Where a robot's forearm rolls on its elbow, a gap shows the reducer. This part turns with the forearm, closes that gap and carries the grease seal. Distances run rearward from the neck's rear face.

- Neck: 88 mm across.
- Reducer's output flange: 80 mm across, from 0 to 10 mm. Twelve M3 screws on 74 mm pass through it into the neck, put in from behind; the top of the joint lies midway between two of them.
- Reducer's fixed body: 64 mm across, behind that flange.
- Elbow's front face: at 24 mm. It does not turn.
- Seal: 64 × 82 × 5 mm; its lip runs on the fixed body.
- The joint turns at up to 75 rpm.
- A 3 mm pin must find the joint's zero from above, at 12 mm.
- The part is seen and touched, in a dusty workshop.
- Quantity: 1,000 a year.

Seal, flange and screws all lie round one axis, so this is a turned ring of 6061. It is 90 mm across and 22.8 mm long, just over the neck's diameter and 1 mm short of the elbow.

Inside, a web 4 mm thick lies behind the reducer's flange, and the flange's twelve screws clamp it there, so the ring needs no screws of its own. Its 65 mm bore passes the fixed body with 0.5 mm to spare. The front bore, 80.03 mm, centres the ring on the flange.

That bore is 9.8 mm deep, 0.2 mm less than the flange is thick, so the ring's front end stops 0.2 mm short of the neck. A bore of the full 10 mm has nothing to spare: cut slightly too deep, it lets the ring land on the neck first, and the screws no longer clamp the flange.

Behind the web the screw heads reach out to 79.5 mm, so the bore there is 80.6 mm. The last 5.5 mm are opened to 82 mm for the seal, which goes in after the screws and covers them. The wall round it is 4 mm.

The zero hole is 3 mm across and 3 mm deep, reamed from outside over the web. The 3.4 mm screw holes let the ring shift 0.2 mm round the axis, at a radius of 37 mm, so the zero could be 0.3° off either way. So a jig on the forearm, with a pin in this hole, holds the ring at zero while the screws are tightened.

The part in FreeCAD (millimetres):

```python
"""J4 ring. z = 0 is its rear end, 23 mm behind the neck's rear face; +Z runs forward to the neck, and +Y is up on the robot, though the code names +Z UP and +Y LEFT."""

import math
import FreeCAD as App
import Part
from FreeCAD import Vector

LEFT = Vector(0, 1, 0)
UP = Vector(0, 0, 1)
CLEAR = {3: 3.4, 4: 4.5, 5: 5.5, 6: 6.6, 8: 9.0}
PILOT_PLAY = 0.03
SMALL_ZERO_PIN = 3
POINT = math.tan(math.radians(20)) / 2  # a drill's point, by the diameter


def spun(points, at, out):
    """A solid turned round the axis through at, from the corners of its section."""
    return Part.Face(Part.makePolygon([*points, points[0]])).revolve(at, out, 360)


def ring_of(count, pcd, start=0.0):
    return [(pcd / 2 * math.cos(a), pcd / 2 * math.sin(a)) for a in (math.radians(start + 360 * k / count) for k in range(count))]


flange_d = 80
edge = 0.5
pilot_r = (flange_d + PILOT_PLAY) / 2

# Its front end stops 0.2 short of the neck, so that the screws always clamp the reducer's flange.
length = 22.8
outside = [(45 - edge, 0), (45, edge), (45, length - edge), (45 - edge, length)]
inside = [
    (41 + edge, 0), (41, edge), (41, 5.5),
    (40.3 + edge, 5.5), (40.3, 5.5 + edge), (40.3, 9),
    (32.5 + edge, 9), (32.5, 9 + edge), (32.5, 13 - edge), (32.5 + edge, 13),
    (pilot_r, 13), (pilot_r, length - edge), (pilot_r + edge, length),
]
ring = spun([Vector(r, 0, z) for r, z in outside + inside[::-1]], Vector(0, 0, 0), UP)

# screws, through the shelf that the reducer's flange sits on
screws = [Part.makeCylinder(CLEAR[3] / 2, 5.5, Vector(x, y, 8.5), UP) for x, y in ring_of(12, 74, 15)]

# A jig's pin in the zero hole holds the ring at zero while its screws are tightened.
core = SMALL_ZERO_PIN - 0.1  # drilled 1 deeper than it is reamed
zero_profile = [
    (0, 41 - core * POINT), (core / 2, 41), (core / 2, 42),
    (SMALL_ZERO_PIN / 2, 42), (SMALL_ZERO_PIN / 2, 46), (0, 46),
]
zero_hole = spun([Vector(r, y, 11) for r, y in zero_profile], Vector(0, 0, 11), LEFT)

result = ring.cut([*screws, zero_hole])
Part.show(result)
```
